- Iron path of a current transformer that both measures one pole's current and powers the trip electronics of a breaker, 250 A at 50 Hz.
- The winding has 2,500 turns. By estimate it must reach 112 V at ten times the rated current before the iron saturates.
- Datum: the back of the load bar and its centre line.
- Bar: 25 x 5 mm, with a 1 mm insulating sleeve. One end is 30 mm wide, a 43 mm magnet sits toward the other, so the core must go on from behind.
- Yoke: a straight bar, 44 x 8 x 20 mm, carries the coil and closes the magnetic path. Its rear face lies 43 mm in front of the datum.
- The coil's bobbin on the yoke is 27.4 mm long.
- Seat in the base: flat, 10 mm behind the datum.
- Room along the bar: 37 mm.
- 18,000 a year.

A closed ring would pass the bar's 30 mm end only if turned a quarter, and the finished coil could not be slipped onto it. So the core is a U that slips on from behind, and the separate yoke, with the coil on it, closes it. The window is 28 mm wide. That leaves 0.5 mm on each side of the sleeved bar and 0.3 mm at each end of the bobbin.

The limbs are 8 mm wide and the stack is 20 mm high, like the yoke, so the section stays at 160 mm² all the way round. About 154 mm² of it is iron, the rest coating and air between the sheets. At 112 V the flux density is 112 / (4.44 x 50 x 2,500 x 0.000154) = 1.31 T, below the 1.5 T or so where this steel begins to saturate.

The U measures 53 mm from the base's seat to the yoke. Its limbs end in flat faces, since any gap there weakens the coupling.

Solid iron would heat up from eddy currents. I stack about 55 stamped sheets of 0.35 mm electrical steel, interlocked in the press tool, with the flux running in the plane of the sheets.

The model, in build123d:

```python
"""Transformer core.

x runs from the bar's centre line, y from front to back with the back of the load bar at y = 121,
and z along the bar from the end of the stack.
"""

from build123d import *

CORE_STACK = 20
CORE_LIMB = 8
CORE_WINDOW = 14
CORE_Y = (78, 123)


def both_sides(half):
    """A whole outline from its right half."""
    return [*half, *[(-c[0], *c[1:]) for c in reversed(half)]]


CORE_U = both_sides([(CORE_WINDOW, CORE_Y[1], 1), (CORE_WINDOW, CORE_Y[0], 0), (CORE_WINDOW + CORE_LIMB, CORE_Y[0], 0), (CORE_WINDOW + CORE_LIMB, CORE_Y[1] + CORE_LIMB, 2)])


def profile(corners, plane=Plane.XY):
    """A face from corners (x, y) or (x, y, radius), whose normal is the plane's."""
    with BuildSketch() as sketch:
        with BuildLine():
            FilletPolyline([c[:2] for c in corners], radius=[(*c, 0)[2] for c in corners], close=True)
        make_face()
    face = sketch.face()
    return plane.location * (face if face.normal_at().Z > 0 else -face)


with BuildPart() as core:
    extrude(profile(CORE_U), CORE_STACK)

result = core.part
```
